The base of a delivery robot has a sensor slot across its front, and this piece forms the slot's roof and the front wall above it. From the corner where the roof's underside meets the front face, on the centreline, the side walls' inner faces are 178.8 mm to each side; the slot's back walls run at 45 degrees from 240 mm behind at the sides to 104 mm behind at 43 mm from the centreline, where a recess 86 mm wide goes on to 124 mm behind; and a lid's foam strip, 8 mm wide, presses down along the front edge 94.2 mm up. It is in full view, gets splashed with food, carries no dishes, and is needed 200 times a year.

A visible corner that gets splashed is best without a seam, so roof, front and upper edge are one sheet of 1.2 mm DC01 steel with two folds. It is 357.6 mm wide, to fit between the side walls.

The roof reaches 239 mm back at the sides. Behind the slot's V and its recess it is cut away by laser, so that its edge follows the walls' faces and can be welded to them all along. The same cut leaves the space behind the V open to the inside of the base.

At the top the sheet turns inward by 10 mm. The fold's outer radius takes the first 2.4 mm, so 5.6 mm of the 8 mm foam strip lies on a flat land; there it is pressed from 4 mm to 2.6 mm, which is enough against splashes. The fold also stiffens a long edge that would otherwise wave. The seams are dressed before powder coating.

The model, in FreeCAD:

```python
"""Brow. The slot's roof and the upper front; origin at their corner."""

import math

import FreeCAD as App
import Part
from FreeCAD import Vector

WIDTH = 360
SKIN = 1.2
BASE_X, BASE_Y = 265, WIDTH / 2
DECK_Z = 358
DECK_UNDER = DECK_Z - SKIN
GASKET = 4
GASKET_SQUEEZE = 1.4
FRONT_FLANGE = 10
SHELL_TOP = DECK_UNDER - GASKET + GASKET_SQUEEZE
SLOT_TOP = 260
SLOT_X = 24
VEE_X = 160  # the slot's V-shaped back wall ends in a niche behind the lidar
NICHE_X = 142  # the niche's back
VEE = SLOT_X + BASE_Y  # x + y along that wall
NICHE_Y = VEE - VEE_X - 1


def folded(line, gauge):
    """Section of folded sheet: one face follows the line, the metal lies to its left."""
    face = [Vector(x, y, 0) for x, y in line]
    ways = [(b - a).normalize() for a, b in zip(face, face[1:])]
    lefts = [Vector(-w.y, w.x, 0) for w in ways]
    back = [p + (m + n) * (gauge / (1 + m.dot(n))) for p, m, n in zip(face, lefts[:1] + lefts, lefts + lefts[-1:])]
    front_points = [(p.x, p.y) for p in face]
    back_points = [(p.x, p.y) for p in back]
    for k in range(1, len(face) - 1):
        outer, inner = (front_points, back_points) if ways[k - 1].cross(ways[k]).z > 0 else (back_points, front_points)
        outer[k] += (2 * gauge,)
        inner[k] += (gauge,)
    return outline(front_points + back_points[::-1])


def outline(points):
    """A closed outline; a third number rounds that corner."""
    corners = [Vector(p[0], p[1], 0) for p in points]
    bends = []
    for k, p in enumerate(points):
        corner = corners[k]
        if len(p) == 3:
            radius = p[2]
            a = (corners[k - 1] - corner).normalize()
            b = (corners[(k + 1) % len(corners)] - corner).normalize()
            half = a.getAngle(b) / 2
            start = corner + a * (radius / math.tan(half))
            middle = corner + (a + b).normalize() * (radius / math.sin(half) - radius)
            end = corner + b * (radius / math.tan(half))
            bends.append((start, middle, end))
        else:
            bends.append((corner,))
    edges = []
    for bend, following in zip(bends, bends[1:] + bends[:1]):
        if len(bend) == 3:
            edges.append(Part.Arc(*bend).toShape())
        edges.append(Part.LineSegment(bend[-1], following[0]).toShape())
    return Part.Face(Part.Wire(edges))


def pierce(shape, sketch, reach=10):
    """Cuts the sketch through the piece, so far to each side of its plane."""
    return shape.cut(sketch.translated(Vector(0, 0, -reach)).extrude(Vector(0, 0, 2 * reach)))


def behind_slot():
    """What lies behind the V and its niche, seen from above."""
    half = [(0, VEE), (VEE - NICHE_Y, NICHE_Y), (NICHE_X - 2 * SKIN, NICHE_Y)]
    return [(x, -y) for x, y in half] + half[::-1]


top = SHELL_TOP - SLOT_TOP
section = folded([(SLOT_X + 2 - BASE_X, 0), (0, 0), (0, top), (-FRONT_FLANGE, top)], SKIN)
section.Placement = App.Placement(Vector(0, SKIN - BASE_Y, 0), App.Rotation(Vector(1, 0, 0), 90))
brow = section.extrude(Vector(0, 2 * (BASE_Y - SKIN), 0))
brow = pierce(brow, outline([(x - BASE_X, y) for x, y in behind_slot()]))

result = brow.removeSplitter()
Part.show(result)
```
